- Turns a toy quadcopter's propeller shaft at 12,500 rpm, driven by a small motor pinion.
- z = 0 is the top of the upper bush's flange, 3 mm across. A shoulder on the shaft is level with it.
- Shaft above the shoulder: knurled, 1.2 over the crests, up to 2.3, then tapering to 1.0 at 2.6, where the propeller's hub sits.
- Pinion: PA6, 8 teeth, module 0.3, 20°, shift +0.4, tip radius 1.6, axis 5.4 away. Its teeth run from −0.2 to 3.1. Below them is a collar of 1.7 radius.
- The rotor rises 0.3 in flight.
- Worst tooth force, motor blocked: 1.6 N. No grease; it sits open to dust.
- Pressed on by hand press, and not removed in use.
- Backlash: about 0.08.
- 400,000 a year.

The ratio of 3.5 gives 28 teeth, with a shift of −0.4 to keep the 5.4 mm centres. I thin the teeth by 0.08 mm for the backlash. A tooth is then about 0.38 mm thick at the root and 0.7 mm high. With 1.6 N on its tip and a 2.0 mm face it sees 24 MPa. Acetal stands that and runs dry against other plastics.

The teeth start 0.2 mm above the hub's foot, so they clear the pinion's collar by 0.4 mm, and they stay within the pinion's teeth when the rotor lifts.

The hub is 3.0 mm across and 2.6 mm high, and the propeller stands on it. Its 1.12 mm bore is 0.08 mm tight on the knurl. Pressing stops at the shaft's shoulder, so nobody sets a depth.

A ring-shaped hollow from below leaves a 1.1 mm web and a rim of about 1 mm. Similar walls shrink alike, which keeps the wheel round.

CAD program (build123d, mm):

```python
"""Rotor gear. It is pressed over the shaft's knurl, down to the shoulder, which sets the end float."""

import math
from build123d import *

CENTRES = 5.4  # from the rotor axis in to the motor axis
MODULE, PRESSURE_ANGLE, SHIFT, BACKLASH, TIP_ROOM = 0.3, 20, 0.4, 0.08, 0.08
GEAR_TEETH, GEAR_TIP, GEAR_FACE, GEAR_HUB = 28, 4.42, 2.0, 2.6
PINION_TIP = 1.6
KNURL_D = 1.2
FLANGE_D = 3.0
GEAR_PRESS = 0.08
ON_FLOOR = (Align.CENTER, Align.CENTER, Align.MIN)


def turned(profile, at=Location()):
    """A body of revolution about Z, from (radius, z) points."""
    with BuildPart() as body:
        with BuildSketch(Plane.XZ):
            Polygon(*profile, align=None)
        revolve(axis=Axis.Z)
    return at * body.solid()


def gear_outline(teeth, shift, tip, root, thinning=0.0):
    """Involute teeth, the first on +X; under the base circle their flanks are radial."""
    angle = math.radians(PRESSURE_ANGLE)
    pitch = MODULE * teeth / 2
    base = pitch * math.cos(angle)
    thick = MODULE * (math.pi / 2 + 2 * shift * math.tan(angle)) - thinning

    def flank(radius, side, tooth):
        roll = math.acos(min(base / radius, 1))
        turn = 2 * math.pi * tooth / teeth + side * (thick / (2 * pitch) + math.tan(angle) - angle - math.tan(roll) + roll)
        return radius * math.cos(turn), radius * math.sin(turn)

    with BuildSketch() as outline:
        with BuildLine():
            for tooth in range(teeth):
                for side in (-1, 1):
                    Line(flank(root, side, tooth), flank(base, side, tooth))
                    Spline(*[flank(base + (tip - base) * (k / 4) ** 2, side, tooth) for k in range(5)])
                Line(flank(tip, -1, tooth), flank(tip, 1, tooth))
                Line(flank(root, 1, tooth), flank(root, -1, tooth + 1))
        make_face()
    return outline.face()


with BuildPart() as gear:
    extrude(Pos(0, 0, 0.2) * gear_outline(GEAR_TEETH, -SHIFT, GEAR_TIP, CENTRES - PINION_TIP - TIP_ROOM, BACKLASH), amount=GEAR_FACE, dir=(0, 0, 1))
    add(turned([(1.4, 0), (2.8, 0), (2.7, 1.1), (1.5, 1.1)]), mode=Mode.SUBTRACT)  # cored from below
    Cylinder(FLANGE_D / 2, GEAR_HUB, align=ON_FLOOR)
    Cylinder((KNURL_D - GEAR_PRESS) / 2, GEAR_HUB, align=ON_FLOOR, mode=Mode.SUBTRACT)

result = gear.part
```
